Three of these make the long sides of a triangular frame with clipped corners, which carries a simulator's cabin. At each end the beam meets a short end member, 101.6 mm wide and 127 mm high, at an inside angle of 120°, and the outer corners of the two joints are 4,043 mm apart. A 38 mm steel plate lies under each end and is welded to it. A cross member of the same size meets its inner face 1,142 mm from each outer corner. The legs below push the frame's corners outward: with all of them at their greatest push, 102 kN, this pulls the beam with 23 kN and bends it upright with 7 kN m. Frame mass counts, since the legs have to accelerate it. The frame is painted and stays indoors; 180 beams a year.

Bending sets the section, and mass argues for a hollow one. I use rectangular tube of 101.6 x 127 mm with a 6.35 mm wall, standing on its narrow side. Its section modulus is about 96,000 mm³, so 7 kN m makes 73 N/mm². The pull adds 23,000/2,690 = 9 N/mm². S355 leaves ample room for the welds at the ends and for uneven pushes, which are still to be tested.

The same outline as the end members lets all faces run flush, so the welds need no filler plates. Each end is cut at 30°, half of the 60° turn, which makes both cut faces equal. The outer side is then 4,043 mm long and the inner side 3,926 mm.

Two saw cuts finish the part. It has no holes; the plates under its ends carry all the bolts. It is painted once the frame is welded.

CAD program (FreeCAD, mm):

```python
"""Side beam."""

import math

import FreeCAD as App
import Part
from FreeCAD import Vector

BEAM = 101.6
BEAM_H = 127
BEAM_WALL = 6.35
BEAM_ROUND = 8
FRAME_R = 2540
FRAME_Y = 356
MITRE = 30
SIDE_L = 2 * (FRAME_R * math.sin(math.radians(60)) - FRAME_Y * math.cos(math.radians(60))) - BEAM * math.tan(math.radians(MITRE))


def rounded_bar(length, width, height, radius):
    """A bar along x, centred on the origin, with its long edges rounded."""
    bar = Part.makeBox(length, width, height, Vector(-length / 2, -width / 2, -height / 2))
    return bar.makeFillet(radius, [e for e in bar.Edges if e.BoundBox.XLength > length / 2])


length = SIDE_L
mitre = MITRE

slant = BEAM * math.tan(math.radians(mitre))
stock = length + 2 * BEAM
outer = rounded_bar(stock, BEAM, BEAM_H, BEAM_ROUND)
inner = rounded_bar(stock, BEAM - 2 * BEAM_WALL, BEAM_H - 2 * BEAM_WALL, BEAM_ROUND - BEAM_WALL)
tube = outer.cut(inner)

outline = Part.makePolygon([
    Vector(slant - length / 2, -BEAM, -BEAM),
    Vector(length / 2 - slant, -BEAM, -BEAM),
    Vector(length / 2 + slant, BEAM, -BEAM),
    Vector(-length / 2 - slant, BEAM, -BEAM),
    Vector(slant - length / 2, -BEAM, -BEAM),
])
mitred = Part.Face(outline).extrude(Vector(0, 0, 2 * BEAM))

result = tube.common(mitred)
Part.show(result)
```
